Design the sheet for one tooth of a motor's stator. Twelve equal teeth close into a ring; 144 sheets make each tooth's 72 mm stack. That is 34.6 million sheets a year, so scrap matters.

Datum: motor axis, tooth along +x. The ring's outside is 120.09 mm, shrunk and bonded into an aluminium housing; its bore is 70 mm. The rotor has eight poles, 0.86 T in the gap and 1.05 mWb a pole, at up to 3000 rpm. Peak torque is 21.5 N m, or 51 N sideways on each tooth's tip.

A coil is wound on each tooth before the ring is closed. Plastic end caps have 1.9 mm pegs at (55.5, ±5). At one seam between teeth, 3 mm pins reach 1.3 mm into the ring from outside. The seams will be joined by laser, and no weld may stand proud of the outside.

The stack and the count fix 0.5 mm sheet. The field alternates at 200 Hz at top speed, which M400-50A strip stands. A progressive die makes the volume, and single T shapes nest where whole rings would waste most of the strip.

The tooth is 11 mm wide: a gap pitch of 18.3 mm at 0.86 T gives 1.43 T in it. The yoke is thinnest at the seams: 5.2 mm under the groove, of which the rounded corners leave 4.7 mm. Half a pole's flux makes 1.55 T there on average. The tongue in each seam has play and leaves only 2.6 mm touching, which would need 2.8 T to carry all the flux. So the iron beside the tongue saturates, and the rest of the flux crosses the play; that 0.05 mm adds little to the 4.5 mm of magnet and air at each pole. The tip widens to 15.6 mm and leaves a slot mouth of about 2.7 mm.

A round tongue on one seam enters a groove on the next tooth with 0.05 mm play. Each seam has an outer groove 3.1 mm wide and 1.5 mm deep, which sinks the welds and takes the pins. Two square half-sheared lugs lock each sheet into the next. If every sheet had them, each stack would also lock to the next one in the die. So the end sheet of every 144, on the side that the lugs point to, has 3 mm square holes in their place. The die punches it first: it takes the lugs of the sheet that follows and has none to enter the stack before. At the other end of the stack such a sheet would lie loose. The program builds this end sheet too; its result is the common sheet, 143 of the 144. The 2 mm holes pilot the strip, then take the caps' pegs.

CAD program (build123d, mm):

```python
"""Lamination. One T-shaped sheet; its tooth lies along +X."""

from math import cos, radians, sin, tan
from build123d import *

DOWEL_SLIP = 3.1
STATOR_BORE = 120
TEETH = 12
SHEET = 0.5
TOOTH_ANGLE = 360 / TEETH
STATOR_D, GAP_D = STATOR_BORE + 0.09, 70  # shrunk in at 160 C, and bonded in the housing's glue band
TOOTH_W, TOOTH_FROM, YOKE_FROM, TIP_W, TIP_BACK = 11, 37, 51.5, 15.6, 35.3
TONGUE_AT_R, TONGUE_R, TONGUE_PLAY, SHEET_R = 56, 1, 0.05, 0.3
SEAM_W = DOWEL_SLIP
SEAM_DEPTH = 1.5
INTERLOCKS, INTERLOCK_W, INTERLOCK_H = [(44, 0), (55, 0)], 3, 0.25  # square half-sheared lugs, each in the pit of the next sheet
PILOTS = [(55.5, 5), (55.5, -5)]
PILOT_HOLE = 2
ON_FLOOR = (Align.CENTER, Align.CENTER, Align.MIN)


def polar(r, angle):
    return r * cos(radians(angle)), r * sin(radians(angle))


def lean(depth, draft):
    return depth * tan(radians(draft))


def rounded_corner(before, corner, after):
    """Start, middle and end of the arc that rounds a corner; the corner itself if it is sharp."""
    c = Vector(corner[:2])
    if len(corner) == 2:
        return [c]
    u, v = (Vector(before[:2]) - c).normalized(), (Vector(after[:2]) - c).normalized()
    half, r = radians(u.get_angle(v) / 2), corner[2]
    return [c + u * (r / tan(half)), c + (u + v).normalized() * (r / sin(half) - r), c + v * (r / tan(half))]


def outline(points, plane=Plane.XY):
    """A closed outline; a third number rounds that corner."""
    corners = [rounded_corner(points[k - 1], p, points[(k + 1) % len(points)]) for k, p in enumerate(points)]
    edges = []
    for last, corner in zip(corners[-1:] + corners, corners):
        edges += [Edge.make_line(last[-1], corner[0]), *([Edge.make_three_point_arc(*corner)] if len(corner) > 1 else [])]
    with BuildSketch(plane) as sketch:
        make_face(edges)
    return sketch.sketch


seam, outer = TOOTH_ANGLE / 2, STATOR_D / 2
with BuildPart() as sheet:
    with BuildSketch() as sketch:
        side = [(GAP_D / 2 - 2, TIP_W / 2), (TIP_BACK, TIP_W / 2), (TOOTH_FROM, TOOTH_W / 2), (YOKE_FROM, TOOTH_W / 2),
                (YOKE_FROM, lean(YOKE_FROM, seam)), (outer + 1, lean(outer + 1, seam))]
        add(outline([(x, -y) for x, y in side] + side[::-1]))
        Circle(outer, mode=Mode.INTERSECT)
        Circle(GAP_D / 2, mode=Mode.SUBTRACT)
        with PolarLocations(outer, 2, -seam, 2 * TOOTH_ANGLE):
            Rectangle(2 * SEAM_DEPTH, SEAM_W, mode=Mode.SUBTRACT)
        fillet([v for v in sketch.vertices() if abs(v.Y) > 1], SHEET_R)
        with Locations(polar(TONGUE_AT_R, seam)):
            Circle(TONGUE_R)
        with Locations(polar(TONGUE_AT_R, -seam)):
            Circle(TONGUE_R + TONGUE_PLAY, mode=Mode.SUBTRACT)
        with Locations(*PILOTS):
            Circle(PILOT_HOLE / 2, mode=Mode.SUBTRACT)
    extrude(amount=SHEET)
    with Locations(*INTERLOCKS):
        Box(INTERLOCK_W, INTERLOCK_W, SHEET + INTERLOCK_H, align=ON_FLOOR)
        Box(INTERLOCK_W, INTERLOCK_W, INTERLOCK_H, align=ON_FLOOR, mode=Mode.SUBTRACT)

# The end sheet of each stack, on the side that the lugs point to, is punched first: its holes take the next sheet's lugs, and the stacks part in the die
with BuildPart() as end_sheet:
    add(sheet.part)
    with Locations(*INTERLOCKS):
        Box(INTERLOCK_W, INTERLOCK_W, SHEET + INTERLOCK_H, align=ON_FLOOR, mode=Mode.SUBTRACT)

result = sheet.part
```
